A safety laser scanner has to stand outside a vehicle's cut-off corner. Design what carries it. Two vehicle corners have one, 24 a year in all.

Datum: the scanner's underside, and the flat corner face of the 5 mm steel wall.
- The scanner weighs 1 kg and is 100 mm across. Its axis stands 62 mm out from the face. Two M5 threads in its underside lie 50 mm apart, parallel to the face.
- The wall has two M5 threads, 54 mm apart and 43 mm up.
- The scanner's leads pass the wall 23 mm up, through a rubber grommet with a 24 mm lip.
- The flat face is 90 mm wide, and the wall ends 67 mm up.
- The scanner looks round 270°. From 32 mm up, only the 90° toward the vehicle may be obstructed.
- People may lean on it with 300 N, and brush past it.

One bent sheet joins a level seat to an upright wall, so the shelf is a folded angle of 5 mm S235. It is 84 mm wide, to lie flat on the 90 mm face, and reaches out 112 mm, to the scanner's front edge.

Leaning with 300 N on that edge bends the shelf at the fold by 300 x 102 mm = 31 N m. Its section of 350 mm³ sees 87 MPa, well under yield.

The upright leaf ends 63 mm above the seat and stays within 37° either side of the scanner's rear, so it hides nothing that the scanner needs to see. A 25 mm window lets the grommet's lip through. Its edge comes within 6 mm of the bend and would be pulled out of round, so it is drilled after folding; the other holes are laser cut flat.

The front corners are rounded to 28 mm for people who brush past. Tumbling takes the burrs off before powder coating.

The part in build123d (millimetres):

```python
"""Scanner shelf."""

from functools import cache
from build123d import *

WALL_BEND_R = 5
SHELF_Z, SHELF_T, SHELF_W, SHELF_R, SHELF_OUT, SHELF_TOP, SHELF_BOLTS, SHELF_BOLT_Z = 378, 5, 84, 28, 112, 446, 54, 426
SCANNER_OUT = 62
SCANNER_BOLTS = 50
SCANNER_LEAD_Z = 406
SHELF_WINDOW = 25
CLEAR = {3: 3.4, 4: 4.5, 5: 5.5, 6: 6.6, 8: 9, 10: 11, 12: 13.5, 16: 17.5}
SIDES = (-1, 1)


def pair(span, at=(0, 0), along=0):
    """Two holes, along x (0) or y (1)."""
    return [(at[0] + s * span / 2 * (along == 0), at[1] + s * span / 2 * (along == 1)) for s in SIDES]


SHELF_HOLES = pair(SHELF_BOLTS, (0, SHELF_BOLT_Z))


@cache
def make_scanner_shelf():
    """Folded angle: x across, y out from the corner, z up from the shelf's underside."""
    height = SHELF_TOP - SHELF_Z
    with BuildPart() as shelf:
        with BuildSketch(Plane.YZ) as section:
            Polygon((0, 0), (SHELF_OUT, 0), (SHELF_OUT, SHELF_T), (SHELF_T, SHELF_T), (SHELF_T, height), (0, height), align=None)
            fillet(section.vertices().sort_by_distance((SHELF_T, SHELF_T))[0], WALL_BEND_R)
            fillet(section.vertices().sort_by_distance((0, 0))[0], WALL_BEND_R + SHELF_T)
        extrude(amount=SHELF_W / 2, both=True)
        fillet(shelf.edges().filter_by(Axis.Z).group_by(Axis.Y)[-1], SHELF_R)
        with Locations(*pair(SCANNER_BOLTS, (0, SCANNER_OUT))):
            Cylinder(CLEAR[5] / 2, 3 * SHELF_T, mode=Mode.SUBTRACT)
        with BuildSketch(Plane.XZ):
            with Locations(*[(x, z - SHELF_Z) for x, z in SHELF_HOLES]):
                Circle(CLEAR[5] / 2)
            with Locations((0, SCANNER_LEAD_Z - SHELF_Z)):
                Circle(SHELF_WINDOW / 2)
        extrude(amount=-SHELF_T, mode=Mode.SUBTRACT)
    return shelf.part


result = make_scanner_shelf()
```
